- Closes the sealed chassis of a robotic mower and carries its floating outer shell and the controls. 20,000 a year.
- Datum: ground under the rear axle; x right, y forward, z up, in mm.
- Tub: rim at z 142, with a 4 deep groove holding a 4 mm foam cord. Guide pins of 8 at (±121, 200).
- Shell feet: four, 21 across, at (±78, 300) and (±120, -30). They stand at z 168 and rise 5. Lifting pulls each with up to 77 N.
- Shell pegs: three, 12 across, at (0, 300) and (±120, 20), ending at z 171. They may move 6 each way.
- Sensors inside must read magnets in feet and pegs.
- Height control: a shaft of 15 comes up at (0, 202), sealed by an O-ring of 2 mm cord. A sprung ball of 6 at (0, 166) holds it at nine heights.
- Cutting unit: the lid holds the tops of its two guide rods, of 8 at (±50, 162) up to z 194, and of its lead screw, of 5 at (0, 146) up to z 213. Its motor cup, with its top at z 185 in the highest setting, may rise 0.5 more to a stop on the lid.
- Console: keypad film, safety key and two stop switches of 12. Four circuit boards and a radio module hang inside the lid.
- Stop button: hinged on pins of 3, along x at y -85, z 243.
- Water jets and full sun.

The lid stands in sun and water and combines many seats, so it is one ASA moulding. Its roof is 4 mm thick and stays closed under feet and pegs, because the magnets are read through it. No sensor lead has to cross the seal.

A tongue round the rim reaches 1.2 mm into the tub's groove and squeezes the cord by 30%. One guide pin gets a round 8.2 hole and the other a slot 9.6 long, which takes up shrinkage over the 242 between them.

Towers 18 high guide the feet, with screw bosses beside them for caps that take the lifting load. Rings with a 24 bore give the pegs their 6 each way. Slits of 2.4 drain both.

The O-ring's seat is 18.3 across, so the 2 mm cord is squeezed to 1.65 on the shaft. The stop button's hinge lugs rise along the rear wall of the raised console, and side pins in the mould form their holes.

The model, in CadQuery:

```python
"""Lid."""

import math
import cadquery as cq

WALL = 3.0
CHASSIS_WALL = 4.0
DRAFT = 1.0
CORNER, CHASSIS_CORNER, ROOT = WALL / 2, CHASSIS_WALL / 2, 0.9  # radii of inside corners between walls, and at the roots of ribs and bosses
GATE_ROOM = 0.6  # a flat or relief keeps a gate's vestige off the piece beside it
BIG_CLEAR = 4.6
BIG_BOSS = 8.4
SMALL_PILOT = 2.3
SMALL_BOSS = 6.4
POSTS = [(side * x, y) for x, y in ((78, 300), (120, -30)) for side in (1, -1)]
BUMP = 6
BUMP_PEGS = [(0, 300), (120, 20), (-120, 20)]
PEG_D = 12
TOWER_TOP = 186
TOWER_BORE = 21.6
TOWER_SCREW = 16.5
DRAIN_SLIT = 2.4
TUB_PLAN, TUB_CORNER = [(127, -108), (150, -85), (150, 62), (108, 110), (108, 335), (68, 378)], 16
DECK = 100
SPLIT = 142
LID_TOP = 168
DECK_TOP = DECK + CHASSIS_WALL
CEILING = LID_TOP - CHASSIS_WALL
FLANGE = 7
CORD_OUT = 2.4
LID_SCREWS = [(side * x, y) for x, y in ((100, -120), (162, -56), (162, 52), (120, 150), (120, 250), (97, 364)) for side in (1, -1)]
NOSE_SCREWS = [(side * 40, 391) for side in (1, -1)]
PILOTS = [(side * 121, 200) for side in (1, -1)]
PILOT_D = 8
FUNNEL = 1.2
OVER, LID_LEAD, FRONT_LEAD_X, FRONT_CLIPS, REAR_CLIP_X = 160, 3, 92, (150, 225), 72  # leads cross the boards at OVER; those of the lid lie in clips under its ceiling
BOARD = 1.6
FRONT_AT = (0, 300, 159)
FRONT_HOLES = [(-22, 13), (22, 13), (-85, -13), (85, -13)]
REAR_AT = (120, -5, 159)
REAR_HOLES = [(-9, 0), (9, 0)]
KEY_BOARD_AT = (0, 8, 242.4)
KEY_HOLES = [(x, y) for x in (-41, 41) for y in (-30, 36)]
RADIO, RADIO_AT, RADIO_EAR = (56, 28, 8), (0, 74, 232), 34
CONSOLE_PLAN = [(44, -84), (54, -40), (57, 60), (82, 104), (83, 212), (73, 240), (36, 254)]
CONSOLE_TOP, CONSOLE_SLOPE = 254, [(60, 254), (125, 251), (262, 234)]
WELL_Z, DRAIN, WELL_FLOOR, WELL_MOUTH = 223, 8, [(24, 134), (52, 162), (57, 214), (42, 237)], [(34, 88), (70, 146), (73, 222), (52, 246)]
STRIPE_PLAN, STRIPE, STRIPE_FOOT = [(38.5, 6), (45, 6), (45, 66), (56, 94), (82, 125), (95, 125), (95, 158), (79, 158), (50, 110), (38.5, 74)], 1.3, 232
FILM, FILM_CORNER, FILM_Y, LAMPS, START_KEY, START_WINDOW = (72, 44, 0.2), 3, 30, [(x, 44) for x in (-24, -8, 8, 24)], (0, 24), 20
KEY, KEY_Y, KEY_Z = (71, 37, 7), -13, 249
KEY_MAGNETS, KEEPER = [(0, -12.5), (-20, -12.5)], (8, 1)  # one closes the two reed switches, the other holds the key on its keeper
STOP_Z = 236
STOP_STEP = -42
STOP_PIVOT = (-85, 243)
STOP_SPRINGS = [(-23, -71), (23, -71)]
STOP_LUG_X = 21.4
STOP_EYE = 4
STOP_SWITCHES = [(10.5, -69), (-10.5, -69)]
CUTTER_Y = 202
TRAVEL = 40
CUP_TOP = 185
GUIDE_X = 50
GUIDE_Y = -40
GUIDE_D = 8
GUIDE_LONG = 90
MODULE, GEAR_TEETH, PINION_TEETH, GEAR_Z, GEAR_WIDE, LEAD = 1, 96, 16, 196, 8, 8
SCREW_Y = CUTTER_Y - MODULE * (GEAR_TEETH + PINION_TEETH) / 2
JOURNAL = 5
END_PLAY = 0.8
KNOB_TURN, OVERRUN = TRAVEL / LEAD * 360 * PINION_TEETH / GEAR_TEETH, 0.5  # the cup's stops lie one tooth's travel beyond the end detents
KNOB_SEAT = 228
KNOB_SHAFT = 15
DETENTS = 9
DETENT_R = 36
BALL_D = 6
SIDES = (1, -1)


def both(half):
    """A symmetric outline from its right half, rear to front."""
    return half + [(-x, *rest) for x, *rest in half[::-1] if x]


def oblong(wide, long, x=0, y=0):
    return [(x + u * wide / 2, y + v * long / 2) for u, v in ((1, -1), (1, 1), (-1, 1), (-1, -1))]


def group(solids):
    """Several solids on one stack."""
    return cq.Workplane("XY").newObject(list(solids))


def outline(corners, radius, z=0, inset=0):
    """An anticlockwise outline at height z, drawn in by inset, with round corners; a corner may name a radius of its own."""
    points, radii, arcs = [cq.Vector(*corner[:2], z) for corner in corners], [(*corner, radius)[2] for corner in corners], []
    for a, b, c, own in zip(points[-1:] + points, points, points[1:] + points[:1], radii):
        u, v = (b - a).normalized(), (c - b).normalized()
        n, m, hand = cq.Vector(-u.y, u.x, 0), cq.Vector(-v.y, v.x, 0), math.copysign(1, u.cross(v).z)
        r = max(own - hand * inset, 0.5) * hand if radius else 0
        centre = b + (n + m) * ((inset + r) / (1 + n.dot(m)))
        arcs.append((centre - n * r, centre - (n + m).normalized() * r, centre - m * r))
    edges = []
    for arc, following in zip(arcs, arcs[1:] + arcs[:1]):
        if radius:
            edges.append(cq.Edge.makeThreePointArc(*arc))
        edges.append(cq.Edge.makeLine(arc[2], following[0]))
    return cq.Wire.assembleEdges(edges)


def drafted(corners, radius, *levels):
    """A solid on an outline, through levels (z, inset)."""
    if len({inset for _, inset in levels}) == 1:
        return cq.Solid.extrudeLinear(outline(corners, radius, *levels[0]), [], cq.Vector(0, 0, levels[-1][0] - levels[0][0]))
    return cq.Solid.makeLoft([outline(corners, radius, z, inset) for z, inset in levels], True)


def across(profile, x0, x1):
    """A side profile (y, z) drawn along x."""
    return cq.Workplane("YZ", origin=(x0, 0, 0)).polyline(profile).close().extrude(x1 - x0).val()


def turned(profile, at=(0, 0)):
    """A profile (r, z) revolved about a vertical axis."""
    return cq.Workplane("XZ", origin=(*at, 0)).polyline(profile).close().revolve(360, (0, 0, 0), (0, 1, 0)).val()


def roots(body, z, way):
    """The edges along which walls, ribs and bosses rise (way 1) or hang (way -1) from the level z."""
    faces = body.faces().vals()
    floors = [face for face in faces if face.geomType() == "PLANE" and abs(face.Center().z - z) < 0.01 and face.normalAt().z * way > 0.99999]
    walls = [line for face in faces if (face.Center().z - z) * way > 0.1 for line in face.Edges() if abs(line.Center().z - z) < 0.01]
    return [line for face in floors for line in face.Edges() if any(line.isSame(other) for other in walls)]


def new_edges(combined, *shapes):
    """The edges of a combined shape that lie on no edge of the shapes it was made from."""
    old = cq.Compound.makeCompound([line for shape in shapes for line in shape.Edges()])
    return [line for line in combined.Edges() if cq.Vertex.makeVertex(*line.positionAt(0.5).toTuple()).distance(old) > 0.001]


def peg(d, root, tip, at=(0, 0), draft=DRAFT, radius=0):
    """A round boss or core that is d across at its tip, whose edge may have a radius, and widens toward its root."""
    body = turned([(0, root), (d / 2 + abs(tip - root) * math.tan(math.radians(draft)), root), (d / 2, tip), (0, tip)], at)
    if radius:
        body = cq.Workplane(obj=body).edges("%CIRCLE").edges(">Z" if tip > root else "<Z").fillet(radius).val()
    return body


def rod(d, z0, z1, at=(0, 0)):
    return cq.Solid.makeCylinder(d / 2, abs(z1 - z0), cq.Vector(*at, min(z0, z1)))


def seat(d, mouth, floor, at=(0, 0), lead=0.5):
    """A bore with a lead-in at its mouth."""
    way = math.copysign(lead, floor - mouth)
    return turned([(0, mouth - way), (d / 2 + lead, mouth - way), (d / 2 + lead, mouth), (d / 2, mouth + way), (d / 2, floor), (0, floor)], at)


def pilot(d, mouth, floor, at=(0, 0)):
    """A cored hole for a thread-forming screw, with a lead-in and 0.6 degrees of draft."""
    way, r = math.copysign(0.4, floor - mouth), d / 2 + 0.06
    return turned([(0, mouth - way), (r + 0.4, mouth - way), (r + 0.4, mouth), (r, mouth + way), (r - abs(floor - mouth) * 0.0105, floor), (0, floor)], at)


def brick(x0, x1, y0, y1, z0, z1):
    return cq.Solid.makeBox(x1 - x0, y1 - y0, z1 - z0, cq.Vector(x0, y0, z0))


def turn(angle, at=(0, 0)):
    """A place in the plan, turned about the vertical."""
    return cq.Location(cq.Vector(*at, 0), cq.Vector(0, 0, 1), angle)


def rib(a, b, root, tip, thick=1.8):
    """A drafted rib between two points of the plan."""
    start, grow = cq.Vector(*a, 0), abs(tip - root) * 0.012
    way = cq.Vector(*b, 0) - start

    def taper(wide, long):
        return across([(-wide / 2 - grow, root), (wide / 2 + grow, root), (wide / 2, tip), (-wide / 2, tip)], -long / 2 - 2, long / 2 + 2)

    body = taper(thick, way.Length).intersect(taper(way.Length, thick).moved(turn(90))).clean()
    return body.moved(cq.Plane(start + way * 0.5, way, cq.Vector(0, 0, 1)).location)


def nearest(wire, at):
    """The point of a wire's straight edges that is nearest to a point of the plan."""
    point, feet = cq.Vector(*at, 0), []
    for line in wire.Edges():
        if line.geomType() == "LINE":
            start = line.startPoint()
            way = line.endPoint() - start
            feet.append(start + way * min(max((point - start).dot(way) / way.dot(way), 0), 1))
    foot = min(feet, key=lambda foot: (foot - point).Length)
    return foot.x, foot.y


def necks(z0, z1, thick):
    """Webs from the lid's screws and pilots to the flange."""
    rim = outline(both(TUB_PLAN), TUB_CORNER, 0, 1.5 - FLANGE)
    return [rib(at, nearest(rim, at), z0, z1, thick) for at in LID_SCREWS + NOSE_SCREWS + PILOTS]


EARS = [(side * GUIDE_X, GUIDE_Y) for side in SIDES]
GUIDES = [(x, CUTTER_Y + y) for x, y in EARS]
GUIDE_HEAD = CUP_TOP + OVERRUN


def console(inset, drop=None, radius=0):
    """The console's body, smaller all round by inset; radius rounds the edges of its roof."""
    top = [(y, z - inset) for y, z in [(STOP_STEP + inset, CONSOLE_TOP), *CONSOLE_SLOPE]]
    walls = drafted(both(CONSOLE_PLAN), 12, (drop or LID_TOP - 2, inset - 3.5), (242 - inset / 4, inset), (CONSOLE_TOP + 2 - inset / 4, inset + 6))
    roof = across([(-100, STOP_Z - inset), (STOP_STEP - 0.4 + inset, STOP_Z - inset), *top, (262, 100), (-100, 100)], -100, 100)
    body = cq.Workplane(obj=walls).intersect(cq.Workplane(obj=roof))
    if radius:
        body = body.newObject([line for line in new_edges(body.val(), walls, roof) if abs(line.positionAt(0.5).y - top[0][0]) > 0.5]).fillet(radius)
    well = cq.Solid.makeLoft([outline(both(WELL_FLOOR), 10, WELL_Z - inset, -inset * 0.6), outline(both(WELL_MOUTH), 12, CONSOLE_TOP + 2 - inset, -inset * 0.6), outline(both(WELL_MOUTH), 12, CONSOLE_TOP + 5, -inset * 0.6 - 1)], True)
    drain = drafted(oblong(DRAIN, 40, 0, WELL_FLOOR[-1][1] + 13), 0, (WELL_Z - inset, -inset), (CONSOLE_TOP + 5, -inset - 0.6))  # rain runs out of the knob's well here
    well, drain = (cq.Workplane(obj=hollow).edges("<Z").fillet(CORNER) for hollow in (well, drain))
    dished = body.cut(well)
    if radius:
        dished = dished.newObject(new_edges(dished.val(), body.val(), well.val())).fillet(radius)
    return dished.cut(drain)


def stripe(side, inset):
    """The skin of the console under a red stripe."""
    skin = drafted([(side * x, y) for x, y in STRIPE_PLAN[::side]], 0, (STRIPE_FOOT + inset, inset), (CONSOLE_TOP + 4, inset))
    return cq.Workplane(obj=skin).cut(console(STRIPE)).val()


def stop_pins():
    return [cq.Solid.makeCylinder(2.95 / 2, 235, cq.Vector(side * 15, *STOP_PIVOT), cq.Vector(side, 0, 0)) for side in SIDES]


KEY_BOARD_SCREWS = [(KEY_BOARD_AT[0] + x, KEY_BOARD_AT[1] + y) for x, y in KEY_HOLES]
FRONT_BOARD_SCREWS = [(FRONT_AT[0] - x, FRONT_AT[1] + y) for x, y in FRONT_HOLES]
REAR_BOARD_SCREWS = [(side * REAR_AT[0] - x, REAR_AT[1] + y) for side in SIDES for x, y in REAR_HOLES]
RADIO_SCREWS = [(side * RADIO_EAR, RADIO_AT[1]) for side in SIDES]
LID_CLIPS = [turn(0, (FRONT_LEAD_X, y)) for y in FRONT_CLIPS] + [turn(90, (side * REAR_CLIP_X, REAR_AT[1])) for side in SIDES]
TOWER_SCREWS = [(x, y + side * TOWER_SCREW) for x, y in POSTS for side in SIDES]
DETENT_AT, KEEPER_AT = (0, CUTTER_Y - DETENT_R), (KEY_MAGNETS[1][0], KEY_Y + KEY_MAGNETS[1][1])
GEAR_TOP, WELL_UNDER = GEAR_Z + GEAR_WIDE, WELL_Z - WALL

plan, knob, key_board = both(TUB_PLAN), (0, CUTTER_Y), KEY_BOARD_AT[2] + BOARD
pocket = oblong(KEY[0], KEY[1], 0, KEY_Y)
clip = rib((-4.5, 0), (4.5, 0), LID_TOP, OVER - 4, 2.4).cut(drafted(oblong(LID_LEAD - 0.1, 6), 0, (OVER - 5, -0.1), (OVER + LID_LEAD / 2, 0)))

room = (
    cq.Workplane(obj=drafted(plan, TUB_CORNER, (SPLIT - 2, CHASSIS_WALL - 0.2), (CEILING, CHASSIS_WALL + 0.8)))
    .edges(">Z")
    .fillet(CHASSIS_CORNER)
    .union(console(WALL, CEILING - 3, CORNER))
    .union(group(drafted(oblong(2, 7, side * STOP_LUG_X, STOP_PIVOT[0] + WALL), 0, (CEILING - 3, -0.7), (STOP_Z - WALL, 0)) for side in SIDES))  # cores out the stop button's lugs
    .cut(group([drafted(pocket, 4, (KEY_Z - 2.4, -2.6), (CONSOLE_TOP, -2.8))]))
    .cut(group(peg(12.6, 245, GUIDE_HEAD, at, 0.55).cut(peg(6.3, GUIDE_HEAD - 1, 246, at, 0.7)) for at in GUIDES))
    .cut(group(peg(d, WELL_UNDER + 4, GEAR_TOP + play, at) for d, at, play in ((KNOB_SHAFT + 5.5, knob, 0.3), (JOURNAL + 5, (0, SCREW_Y), END_PLAY), (BALL_D + 4.5, DETENT_AT, 0.3))))
    .cut(group(peg(SMALL_BOSS, root, tip, at) for spots, root, tip in ((KEY_BOARD_SCREWS, CONSOLE_TOP, key_board), (RADIO_SCREWS, CONSOLE_TOP, RADIO_AT[2] + RADIO[2]), (FRONT_BOARD_SCREWS + REAR_BOARD_SCREWS, LID_TOP, FRONT_AT[2])) for at in spots))
    .cut(group(clip.moved(place) for place in LID_CLIPS))
)

lid = (
    cq.Workplane(obj=drafted(plan, TUB_CORNER, (SPLIT, -FLANGE), (SPLIT + 9, 0.2 - FLANGE)))
    .cut(group([drafted(plan, TUB_CORNER, (SPLIT + WALL, -4.4), (SPLIT + 10, -4.6))]))
    .union(group([drafted(plan, TUB_CORNER, (SPLIT + 1, 0), (LID_TOP - 3, 1), (LID_TOP, 4))]))
)
lid = lid.newObject(roots(lid, SPLIT + WALL, 1)).fillet(CORNER)
cord = drafted(plan, TUB_CORNER, (SPLIT - 1.2, -CORD_OUT - 1), (SPLIT + 1, -CORD_OUT - 1)).cut(drafted(plan, TUB_CORNER, (SPLIT - 2, 1 - CORD_OUT), (SPLIT + 2, 1 - CORD_OUT)))
lid = (
    lid.union(group([rod(BIG_BOSS + 3, SPLIT, SPLIT + WALL, at) for at in LID_SCREWS + NOSE_SCREWS] + [rod(PILOT_D + 7, SPLIT, SPLIT + WALL, at) for at in PILOTS]))
    .union(group(necks(SPLIT, SPLIT + WALL, 9)))
    .union(group([cord]))
    .union(console(0))
)
lid = lid.newObject(roots(lid, STOP_Z, 1)).fillet(CORNER)

# The stop button's lugs rise along the console's rear wall
lid = lid.union(group(drafted(oblong(6, 7, side * STOP_LUG_X, STOP_PIVOT[0]), 0, (LID_TOP - 1, -0.8), (STOP_PIVOT[1] + 2, 0), (STOP_PIVOT[1] + STOP_EYE, 0.8)) for side in SIDES)).cut(room)
lid = lid.newObject(roots(lid, WELL_UNDER, -1)).fillet(ROOT)
lid = lid.cut(group(stripe(side, 0) for side in SIDES))

# Post towers, and the rings that limit the shell's float; a slit drains each
lid = lid.union(group([peg(TOWER_BORE + 5, LID_TOP - 1, TOWER_TOP, at) for at in POSTS] + [peg(SMALL_BOSS + 1, LID_TOP - 1, TOWER_TOP, at) for at in TOWER_SCREWS] + [peg(PEG_D + 2 * BUMP + 5, LID_TOP - 1, LID_TOP + 12, at) for at in BUMP_PEGS]))
lid = lid.newObject(roots(lid, LID_TOP, 1)).fillet(CORNER)
lid = (
    lid.cut(group([peg(TOWER_BORE - 0.2, TOWER_TOP + 1, LID_TOP, at, 0.55, ROOT) for at in POSTS] + [pilot(SMALL_PILOT, TOWER_TOP, LID_TOP, at) for at in TOWER_SCREWS] + [peg(PEG_D + 2 * BUMP, LID_TOP + 13, LID_TOP, at, 0.55, CORNER) for at in BUMP_PEGS]))
    .cut(group(drafted(oblong(8, DRAIN_SLIT, 13), 0, (LID_TOP, 0), (TOWER_TOP + 1, -0.25)).moved(turn(-45 if at[0] >= 0 else 225, at)) for at in POSTS + BUMP_PEGS))
)

# Height knob: bearing with its O-ring seat, dial ticks, and the seats of rods, screw and detent
lid = (
    lid.union(group([peg(KNOB_SHAFT + 8, WELL_Z - 1, KNOB_SEAT, knob)]))
    .cut(group([peg(KNOB_SHAFT + 0.2, GEAR_TOP - 1, KNOB_SEAT, knob, 0.55), seat(KNOB_SHAFT + 3.3, KNOB_SEAT, KNOB_SEAT - 2.6, knob, 0.3)]))
    .cut(group(brick(31.5, 34.5, -0.6, 0.6, WELL_Z - 0.4, WELL_Z + 1).moved(turn(-90 - k * KNOB_TURN / (DETENTS - 1), knob)) for k in range(DETENTS)))
    .cut(group(seat(GUIDE_D + 0.1, GUIDE_HEAD, DECK_TOP + GUIDE_LONG + 0.5, at, FUNNEL) for at in GUIDES))
    .cut(group([seat(JOURNAL + 0.2, GEAR_TOP + END_PLAY, WELL_UNDER, (0, SCREW_Y), FUNNEL), peg(BALL_D + 0.15, GEAR_TOP, WELL_UNDER, DETENT_AT, 0.55)]))
)

# Keypad, key pocket, and the seats of the stop button's switches and springs
lid = (
    lid.cut(group([drafted(oblong(*FILM[:2], 0, FILM_Y), FILM_CORNER, (CONSOLE_TOP - FILM[2], -0.2), (CONSOLE_TOP + 1, -0.2)), drafted(pocket, 4, (KEY_Z, -0.3), (CONSOLE_TOP + 1, -0.45))]))
    .cut(group([drafted(oblong(KEY[0] + 2 * GATE_ROOM, 4, 0, KEY_Y), 0, (KEY_Z, -0.3), (CONSOLE_TOP + 1, -0.45))]))
    .cut(group(rod(d, CONSOLE_TOP - 4, CONSOLE_TOP, at) for d, at in [(START_WINDOW, START_KEY), *((4, at) for at in LAMPS)]))
    .cut(group([rod(KEEPER[0] + 0.1, KEY_Z - KEEPER[1], KEY_Z + 1, KEEPER_AT), *(rod(12.2, STOP_Z - WALL - 1, STOP_Z + 1, at) for at in STOP_SWITCHES)]))
    .union(group(peg(4.4, STOP_Z - 1, STOP_Z + 4, at) for at in STOP_SPRINGS))
    .cut(group(pilot(SMALL_PILOT, tip, tip + deep, at) for spots, tip, deep in ((KEY_BOARD_SCREWS, key_board, 7), (RADIO_SCREWS, RADIO_AT[2] + RADIO[2], 9), (FRONT_BOARD_SCREWS + REAR_BOARD_SCREWS, FRONT_AT[2], 7)) for at in spots))
    .cut(group(rod(BIG_CLEAR, SPLIT - 1, SPLIT + 4, at) for at in LID_SCREWS + NOSE_SCREWS))
    .cut(group([rod(PILOT_D + 0.2, SPLIT - 1, SPLIT + 4, PILOTS[0]), drafted(oblong(PILOT_D + 1.6, PILOT_D + 0.2, *PILOTS[1]), PILOT_D / 2, (SPLIT - 1, 0), (SPLIT + 4, 0))]))
    .cut(group(stop_pins()))
)

result = lid
```
